Between a robot's forearm and its wrist, a rotating shaft needs a front bearing. Your part holds it. Zero is the face of the housing that you bolt to; forward is plus.

- Housing: face 216 mm across, bore 170. Twelve M10 screws with 18 mm washers come from the front on a 192 mm circle, at 15°, 45° and so on.
- A reducer 134 mm across ends 9 mm behind zero.
- Bearing 110 × 140 × 16 from 113 to 129, then a seal 120 × 140 × 13 up to 147.
- Shaft: 109 mm across, 110 in the bearing and 120 from 130 on; its 174 mm flange turns from 150 on. A 4 mm mark on the flange's rim stands at 180° when the axis is at zero, and your part needs a mark to meet it.

The bearing carries about 9 kN across the shaft at rest, and twice that in a hard stop. The metal may reach 60 °C. The space behind the bearing must take grease from outside. 400 a year.

The part is a flanged tube at the far end of the arm, where mass costs torque, so it is sand-cast in A356 round a core. It is 148 mm long, which leaves 2 mm to the turning flange.

At 18 kN the tube bends to about 7 MPa beside the flange. Stiffness and sound casting set the walls, not strength: about 13 mm round the bearing, more behind it. Twelve tapered ribs stiffen the tube. They stand at 0°, 30° and so on, so each screw has a free gap with a 19 mm spot face, and 20 mm of flange under its washer. At a sharp inside corner a casting can tear as it cools, so a 3 mm fillet runs round each rib, and one of 6 mm round the foot of the tube. The spot faces cut into the latter, as the washers reach to 1 mm from the tube. The ribs' outer edges are rounded by 2 mm, and their fillets end 2 mm short of the zero mark.

Aluminium grows away from a steel ring: 140 × 9.5 × 10⁻⁶ × 40 K = 0.053 mm at 60 °C. The seat is therefore 0.06 mm tight, and the bearing goes in with the neck warmed. A ring may be 0.018 mm small, and would then have 0.011 mm of play at 60 °C, so retaining compound goes into the seat too. An M6 hole for a grease nipple runs through one rib at 70 mm. The zero mark, 4 mm across and 2 mm deep, is at 180° and 144 mm. Spigot, flange and bearing seat are turned.

CAD program (FreeCAD, mm):

```python
"""Ribbed neck."""

import FreeCAD as App
import Part
from FreeCAD import Vector
import math

WAY = {"-X": Vector(-1, 0, 0), "+Z": Vector(0, 0, 1)}
POINT = 0.3  # length of a drill's point, in diameters


def polar(r, angle):
    return r * math.cos(math.radians(angle)), r * math.sin(math.radians(angle))


def circle_of(r, n):
    """A bolt circle; it straddles the axes."""
    return [polar(r, 180 / n + 360 * k / n) for k in range(n)]


def hole(steps, blind=False):
    """One hole, down from z = 0, from its steps (diameter, depth)."""
    line, z = [(0, 0)], 0
    for d, deep in steps:
        line += [(d / 2, -z), (d / 2, -deep)]
        z = deep
    return revolved(line + [(0, -z - POINT * d * blind)])


def drill(points, out, steps, blind=False):
    one = hole(steps, blind)
    turn = App.Rotation(Vector(0, 0, 1), WAY[out])
    return [one.transformed(App.Placement(p, turn).toMatrix()) for p in points]


def outline(points):
    """A flat face in the XZ plane from its corners; a third number rounds that corner."""
    corners = []
    for a, b, c in zip(points[-1:] + points[:-1], points, points[1:] + points[:1]):
        p = Vector(b[0], 0, b[1])
        if len(b) > 2:
            r = b[2]
            u = (Vector(a[0], 0, a[1]) - p).normalize()
            v = (Vector(c[0], 0, c[1]) - p).normalize()
            half = u.getAngle(v) / 2
            middle = p + (u + v).normalize() * (r / math.sin(half) - r)
            corners.append((p + u * (r / math.tan(half)), middle, p + v * (r / math.tan(half))))
        else:
            corners.append((p,))
    edges = []
    for corner, following in zip(corners, corners[1:] + corners[:1]):
        if len(corner) > 1:
            edges.append(Part.Arc(*corner).toShape())
        edges.append(Part.LineSegment(corner[-1], following[0]).toShape())
    return Part.Face(Part.Wire(edges))


def revolved(profile):
    return outline(profile).revolve(Vector(0, 0, 0), Vector(0, 0, 1), 360)


def broken(profile, edge=0.5):
    """A turned profile (r, z) with its square outside corners chamfered."""
    turn = math.copysign(1, sum(a[0] * b[1] - b[0] * a[1] for a, b in zip(profile, profile[1:] + profile[:1])))
    line = []
    for a, b, c in zip(profile[-1:] + profile[:-1], profile, profile[1:] + profile[:1]):
        u = Vector(b[0] - a[0], b[1] - a[1], 0)
        v = Vector(c[0] - b[0], c[1] - b[1], 0)
        shortest = min(u.Length, v.Length)
        u.normalize()
        v.normalize()
        if b[0] and u.cross(v).z * turn > 0.99999 and shortest > 2.4 * edge:
            line += [(b[0] - u.x * edge, b[1] - u.y * edge), (b[0] + v.x * edge, b[1] + v.y * edge)]
        else:
            line.append(b)
    return line


MARK_D = 4
ROLL_GRIP = 0.06
NECK_BOLTS = circle_of(96, 12)
NECK_SPIGOT = 170
NECK_LONG = 148
NECK_FLANGE = 20
NECK_RIBS = 12
NECK_RIB = 13
NECK_FILLET = 3  # round each rib; twice as much at the foot of the tube
NECK_ROUND = 2  # on the ribs' outer edges
ROLL_BEARING = (110, 140, 16)
ROLL_SEAT = 113
NECK_CAST = [(0, -8), (87.5, -8), (88, -3.5), (110.6, -3), (110, NECK_FLANGE + 1.5), (86, NECK_FLANGE + 1.5, 2 * NECK_FILLET), (82, NECK_LONG + 3), (0, NECK_LONG + 3)]
NECK_RIB_LINE = [(80, NECK_FLANGE - 1), (104, NECK_FLANGE - 1), (97, 126), (91, 136), (80, 138)]
NECK_TURNED = [(NECK_SPIGOT / 2 - 0.03, -5), (NECK_SPIGOT / 2 - 0.03, 0), (107.5, 0), (107.5, NECK_LONG), ((ROLL_BEARING[1] - ROLL_GRIP) / 2, NECK_LONG), ((ROLL_BEARING[1] - ROLL_GRIP) / 2, ROLL_SEAT), (65, ROLL_SEAT), (65, 30), (72, 20), (72, -5)]
NECK_HOLES = (
    drill([Vector(x, y, NECK_FLANGE + 8) for x, y in NECK_BOLTS], "+Z", [(19, 8), (11, NECK_FLANGE + 8)])  # screws, spot-faced from above the tube's fillet
    + drill([Vector(-101, 0, 70)], "-X", [(6, 10), (5, 37)])  # grease nipple
    + drill([Vector(-82.5, 0, NECK_LONG - 4)], "-X", [(MARK_D, 2)], True)  # zero mark
)


def neck_body():
    """The casting. The ribs' outer edges are rounded, so that one fillet runs all round each rib."""
    axis = Vector(0, 0, 1)
    tube = revolved(NECK_CAST).rotated(Vector(0, 0, 0), axis, 8)  # turned, so that its seam lies between a rib and a screw
    blade = outline(NECK_RIB_LINE).translated(Vector(0, -NECK_RIB, 0)).extrude(Vector(0, 2 * NECK_RIB, 0))
    corners = [(-NECK_RIB / 2 - 1, 0), (NECK_RIB / 2 + 1, 0), (NECK_RIB / 2 - 2, NECK_LONG), (2 - NECK_RIB / 2, NECK_LONG)]
    draft = Part.Face(Part.makePolygon([Vector(0, y, z) for y, z in corners + corners[:1]])).extrude(Vector(120, 0, 0))
    rib = blade.common(draft)
    outer = [e for e in rib.Edges if abs(e.CenterOfMass.y) > 1 and e.CenterOfMass.x > 81 and e.CenterOfMass.z > NECK_FLANGE]
    rib = rib.makeFillet(NECK_ROUND, outer).Solids[0]
    ribs = [rib.rotated(Vector(0, 0, 0), axis, 360 * k / NECK_RIBS) for k in range(NECK_RIBS)]
    neck = tube.fuse(ribs).removeSplitter()
    # the edges that lie on both are those where they meet
    both = (tube, Part.makeCompound(ribs))
    meet = []
    for e in neck.Edges:
        middle = Part.Vertex(e.valueAt((e.FirstParameter + e.LastParameter) / 2))
        if all(shape.distToShape(middle)[0] < 0.01 for shape in both):
            meet.append(e)
    return neck.makeFillet(NECK_FILLET, meet)


neck = neck_body()
neck = neck.common(revolved(broken(NECK_TURNED)))
neck = neck.cut(NECK_HOLES).removeSplitter()

result = neck
Part.show(result)
```
